A carriage is pulled by an open toothed belt, type AT10, 50 mm wide with steel cords: 10 mm pitch, teeth 2.5 mm high, 5 mm wide at the tip and about 7.3 mm at the root. Each end has to be gripped on the carriage, and this is the part that takes the teeth. A flat steel cover lies on the belt's back, and four M6 screws come through carriage and cover from that side.

Between two ribs there is 96 mm across the belt, and behind the toothed side about 63 mm to the beam. Peak pull in one end is 1.45 kN. One of the two clamps gets pushed along the belt by two M8 jack screws, 30 mm either side of its middle and 14.5 mm behind the toothed face. Damp, gritty, 24 a year.

Friction alone would let steel cords creep, so the teeth must sit in matching gaps. The clamp is an aluminium block, 100 × 90 × 20 mm, sawn from flat bar. Eleven gaps at 10 mm pitch are milled across it, 2.5 mm deep and 8 mm wide, so that one 8 mm cutter makes each in a single pass. They are 50 mm long between the cutter's end radii, so the whole belt width bears.

The belt's tapered teeth jam about 1.1 mm deep in a 6 mm gap, which holds the belt 1.4 mm off the face. In 8 mm they go fully home, and 2 mm of metal is left between gaps, for the 2.7 mm between the teeth's roots. The outer two gaps are centred on the end faces: where the belt runs out of the clamp, the middle of the tenth tooth falls on the end face, and with nine gaps that tooth lies half on solid metal.

At 1.45 kN each of the nine teeth in whole gaps takes 160 N. Aluminium cuts fast and doesn't rust against the belt.

At 90 mm wide it leaves 3 mm to either rib. Four M6 threads on a 70 mm square lie outside the belt and go right through, so screw length isn't critical. The 20 mm thickness also gives the jack screws a solid end face: their 8 mm tips bear wholly on it, 1.5 mm inside its back edge.

CAD program (build123d, mm):

```python
"""Belt clamp. One for each end of the belt; z = 0 is its toothed face."""

from build123d import *

X, Y, Z = Vector(1, 0, 0), Vector(0, 1, 0), Vector(0, 0, 1)
TOOTH_PITCH = 10
TOOTHED_W, TOOTHED_T = 50, 2.5  # the belt's width, and the height of its teeth
CLAMP, CLAMP_BOLTS, CLAMP_TEETH, CLAMP_GAP = (100, 90, 20), 70, 11, 8


def at(x, y, z, way=Z, along=None):
    """A place whose z axis points the given way."""
    return Plane((x, y, z), x_dir=along if along is not None else Y if abs(way.X) > 0.9 else X, z_dir=way).location


def grid(w, h, x=0, y=0):
    return [(x + a * w / 2, y + b * h / 2) for a in (-1, 1) for b in (-1, 1)]


def spots(points, z=0, way=Z):
    return [at(x, y, z, way) for x, y in points]


def drill(d, depth, *places):
    with Locations(*places):
        Cylinder(d / 2, depth, align=(Align.CENTER, Align.CENTER, Align.MAX), mode=Mode.SUBTRACT)


def block(xs, ys, zs, radius=0, mode=Mode.ADD):
    """A block between the given limits, its upright edges rounded."""
    with BuildSketch(Plane.XY.offset(min(zs))) as sketch:
        with Locations((sum(xs) / 2, sum(ys) / 2)):
            Rectangle(abs(xs[1] - xs[0]), abs(ys[1] - ys[0]))
        if radius:
            fillet(sketch.vertices(), radius)
    extrude(sketch.sketch, abs(zs[1] - zs[0]), mode=mode)


def span(size, middle=0):
    return middle - size / 2, middle + size / 2


with BuildPart() as clamp:
    block(span(CLAMP[0]), span(CLAMP[1]), (-CLAMP[2], 0))
    drill(6, CLAMP[2], *spots(grid(CLAMP_BOLTS, CLAMP_BOLTS)))  # M6
    with BuildSketch():
        with GridLocations(TOOTH_PITCH, 0, CLAMP_TEETH, 1):
            SlotCenterToCenter(TOOTHED_W, CLAMP_GAP, rotation=90)  # takes the AT10 teeth; the outer two gaps are centred on the end faces
    extrude(amount=-TOOTHED_T, mode=Mode.SUBTRACT)

result = clamp.part
```
